This front plate closes a pocket metronome's case, shows the tempo scale and lets out the tick made behind it. Heights are from the table, widths from the centre line. The case opening is 26.5 mm wide and runs from 2.8 to 108.4 mm, arched at R26; a 6.5 mm wide catch passes through above 106 mm. Screw columns for 1.7 mm screws stand at ±10.3, heights 6.2 and 102.8. At height 35.5 a 6.4 mm pallet passes through the middle, and M2 screws pass at ±11. The tempos are read at the top edge of a sliding weight 13 mm wide, at 101.5, 100.8, 100.2, 99.6, 99, 98.2, 97.4, 96.6, 95.7, 94.8, 93.9, 93, 92.1, 91.1, 90.1, 89.1, 88.1, 86.8, 85.3, 83.9, 82.3, 80.6, 78.8, 76.9, 75.1, 73.2, 71.2, 69.3 and 67.4. Indoors; 50,000 a year.

The plate must be flat, stiff enough to be clamped by the M2 screws, and cheap to pierce, so it is 0.8 mm DC01 steel from a progressive die, tumbled and chromed. At 26.2 mm wide and 108.2 mm to the top it drops into the opening with 0.15 mm at each side and 0.2 mm above. A 7 mm notch clears the catch.

The pallet passes an 8.5 mm window. Screw holes are 2 and 2.2 mm.

The closest tempos are 0.6 mm apart. Marks 0.4 mm wide in one column would leave only 0.2 mm between them, so they alternate between two columns at ±6 mm, where the closest are 1.2 mm apart. They are V-grooves 0.18 mm deep, coined in one stroke. Bare marks wouldn't tell the player which one is 120, so each has its number beside it, pad-printed in black after chroming. The numbers are 1 mm high, which leaves 0.2 mm between the closest in a column, and are made of straight bars 0.15 mm wide. The model has the ink 0.01 mm thick, in one solid with the steel. Each stands on its mark's outer side, its near edge 7.8 mm from the centre line and its top level with the mark's middle. There neither the weight, which reaches 6.5 mm from the centre line, nor a screw's head hides it.

The tick leaves through a star below the pivot: 11 round holes and 5 slots. The smallest opening is 1.5 mm wide, nearly twice the sheet's thickness, so the punches last.

The model, in CadQuery:

```python
"""Tempo plate, drawn lying face up: x runs across from the centre line, y is the height from the table.

Names in _Y and _Z keep the axes of the standing metronome: _Y is across, _Z is up.
"""

from math import sqrt
import cadquery as cq

CORNER_R = 0.5
ARCH_R = 26
PLATE_W, PLATE_T, PLATE_BOTTOM, PLATE_TOP = 26.2, 0.8, 3, 108.2
NOTCH_W, NOTCH_Z = 7, 105.7
PIVOT_Z, WINDOW_D = 35.5, 8.5
SCREW_Y, SCREW_LOW, SCREW_HIGH, SCREW_HOLE_D = 10.3, 6.2, 102.8, 2
SCREWS = [(side * SCREW_Y, z) for z in (SCREW_LOW, SCREW_HIGH) for side in (-1, 1)]
STAR_Z, STAR_POINTS = 17.8, 5
STAR_EYE_D, STAR_HOLE_D, STAR_SLOT_L = 2.2, 1.5, 3.9
STAR_INNER_R, STAR_SLOT_R, STAR_OUTER_R = 4, 6.5, 10
TICK_Y, TICK_L, TICK_W, TICK_DEPTH = 6, 2.7, 0.4, 0.18
TICKS = {  # beats a minute, printed beside the mark: height of the weight's top edge
    60: 101.5, 63: 100.8, 66: 100.2, 69: 99.6, 72: 99, 76: 98.2, 80: 97.4, 84: 96.6, 88: 95.7, 92: 94.8,
    96: 93.9, 100: 93, 104: 92.1, 108: 91.1, 112: 90.1, 116: 89.1, 120: 88.1, 126: 86.8, 132: 85.3, 138: 83.9,
    144: 82.3, 152: 80.6, 160: 78.8, 168: 76.9, 176: 75.1, 184: 73.2, 192: 71.2, 200: 69.3, 208: 67.4}
TICK_PLACES = [(TICK_Y * (-1) ** k, z) for k, z in enumerate(TICKS.values())]
NUMBER_Y, NUMBER_H, PRINT_T = 7.8, 1, 0.01  # near edge, height and thickness of the printed numbers
DIGIT_W, DIGIT_PITCH, BAR_W = 0.6, 0.8, 0.15
BAR_H, BAR_MID = (NUMBER_H + BAR_W) / 2, (NUMBER_H - BAR_W) / 2
BARS = {  # the seven bars of a digit: left, bottom, width, height
    "a": (0, NUMBER_H - BAR_W, DIGIT_W, BAR_W),
    "b": (DIGIT_W - BAR_W, BAR_MID, BAR_W, BAR_H),
    "c": (DIGIT_W - BAR_W, 0, BAR_W, BAR_H),
    "d": (0, 0, DIGIT_W, BAR_W),
    "e": (0, 0, BAR_W, BAR_H),
    "f": (0, BAR_MID, BAR_W, BAR_H),
    "g": (0, BAR_MID, DIGIT_W, BAR_W)}
DIGITS = ["abcdef", "bc", "abdeg", "abcdg", "bcfg", "acdfg", "acdefg", "abc", "abcdefg", "abcdfg"]  # 0 to 9
BOLT_Y = 11
BOLT_HOLE_D = 2.2


def arched(width, bottom, top, arch=ARCH_R):
    """The plate's outline: straight sides under an arch."""
    half = width / 2
    shoulder = top - arch + sqrt(arch**2 - half**2)
    return (
        cq.Workplane("XY")
        .moveTo(-half, shoulder)
        .lineTo(-half, bottom)
        .lineTo(half, bottom)
        .lineTo(half, shoulder)
        .threePointArc((0, top), (-half, shoulder))
        .close()
    )


def plate_blank():
    notch = cq.Workplane("XY", origin=(0, NOTCH_Z, -PLATE_T)).box(
        NOTCH_W, NOTCH_W, PLATE_T, centered=(True, False, False)
    )
    blank = (
        arched(PLATE_W, PLATE_BOTTOM, PLATE_TOP)
        .extrude(-PLATE_T)
        .cut(notch)
        .edges("|Z")
        .fillet(CORNER_R)
    )
    blank = blank.pushPoints(SCREWS).circle(SCREW_HOLE_D / 2).cutBlind(-PLATE_T)
    blank = (
        blank.pushPoints([(0, PIVOT_Z)])
        .circle(WINDOW_D / 2)  # passes the pallet
        .pushPoints([(-BOLT_Y, PIVOT_Z), (BOLT_Y, PIVOT_Z)])
        .circle(BOLT_HOLE_D / 2)
        .cutBlind(-PLATE_T)
    )
    return (
        blank.copyWorkplane(cq.Workplane("XY", origin=(0, STAR_Z, 0)))  # star of sound holes
        .circle(STAR_EYE_D / 2)
        .polarArray(STAR_INNER_R, -90, 360, STAR_POINTS)
        .circle(STAR_HOLE_D / 2)
        .polarArray(STAR_OUTER_R, 90, 360, STAR_POINTS)
        .circle(STAR_HOLE_D / 2)
        .polarArray(STAR_SLOT_R, 90, 360, STAR_POINTS)
        .slot2D(STAR_SLOT_L, STAR_HOLE_D, 90)
        .cutBlind(-PLATE_T)
    )


def number(beats, y, z):
    """A mark's number in print, on its outer side, with its top level with the mark's middle."""
    bars = [
        cq.Solid.makeBox(width, height, PRINT_T, cq.Vector(k * DIGIT_PITCH + left, bottom, 0))
        for k, digit in enumerate(str(beats))
        for left, bottom, width, height in [BARS[bar] for bar in DIGITS[int(digit)]]
    ]
    text = bars[0].fuse(*bars[1:]).clean()
    box = text.BoundingBox()
    shift = NUMBER_Y - box.xmin if y > 0 else -NUMBER_Y - box.xmax
    return text.translate(cq.Vector(shift, z - NUMBER_H, 0))


plate = (
    plate_blank()
    .copyWorkplane(cq.Workplane("XY"))
    .pushPoints(TICK_PLACES)  # tempo marks
    .slot2D(TICK_L + TICK_W, TICK_W)
    .cutBlind(-TICK_DEPTH, taper=45)
)

numbers = [number(beats, *place) for beats, place in zip(TICKS, TICK_PLACES)]

result = plate.newObject([plate.val().fuse(*numbers)])  # the steel and its print, as one solid
```
